- Carries six solenoid valves on top of a sheet-metal deck, so that all six can be lifted out together for service.
- Datum: middle of the row, on the deck. Valves stand at x = ±69, ±207 and ±345 mm.
- Each valve has a 25 mm round base, two M3 threads 8 mm deep at 8.5 mm either side of its axis along the row, and a 4 mm lead leaving at the axis.
- Under each valve the deck has a 25 x 9 mm slot, long way along the row.
- M4 threads in the deck at x = -276, 0 and 276.
- A hood leaves room from y = -16.8 to 19.6 and x = ±448.
- Each valve weighs 155 g; its working forces stay inside it.
- Warm, dry under the hood. 100 a year.

The valves weigh 6 x 155 g, under 1 kg, and put no working force into their support. A flat strip is enough. I cut it from 2 mm 5052 aluminium, which needs no coating under the hood.

It is 730 x 30 mm with 3 mm corners. That reaches 7.5 mm past the end valves' bases and stays inside the hood.

At each station a 7 mm hole passes the lead, with a 3.4 mm hole on either side for the M3 screws. These go in from below, before the strip is fitted, and their heads drop into the deck's slots, so the strip lies flat. An M3 x 6 screw then has 4 mm of thread in the valve.

Three 4.5 mm holes fall midway between valves, where a key can reach the M4 screws from above. Undoing those three frees the whole set.

The part in FreeCAD (millimetres):

```python
"""Valve rail."""

import FreeCAD as App
import Part
from FreeCAD import Vector

PITCH = 138
STATIONS = [PITCH * (k - 2.5) for k in range(6)]
VALVE_Y = 278
M3_FREE = 3.4
M4_FREE = 4.5
VALVE_SCREWS = 8.5
VALVE_LEAD = 7
VALVE_RAIL = (730, 30)
VALVE_RAIL_T = 2
VALVE_RAIL_SCREWS = [(x * PITCH, VALVE_Y) for x in (-2, 0, 2)]


def pierce(sheet, points, d):
    """Holes through the sheet that has one face on the XY plane."""
    return sheet.cut([Part.makeCylinder(d / 2, 6.2, Vector(x, y, -3.1)) for x, y in points])


def row(y, offsets=(0,)):
    """Points at each station."""
    return [(x + dx, y) for x in STATIONS for dx in offsets]


# The six valves lift out on it once the hood is off
length, width = VALVE_RAIL
rail = Part.makeBox(length, width, VALVE_RAIL_T, Vector(-length / 2, -width / 2, 0))
corners = [e for e in rail.Edges if abs(e.CenterOfMass.z - VALVE_RAIL_T / 2) < 0.01]
rail = rail.makeFillet(3, corners)
rail = pierce(rail, row(0), VALVE_LEAD)
rail = pierce(rail, row(0, (-VALVE_SCREWS, VALVE_SCREWS)), M3_FREE)
rail = pierce(rail, [(x, 0) for x, _ in VALVE_RAIL_SCREWS], M4_FREE)

result = rail
Part.show(result)
```
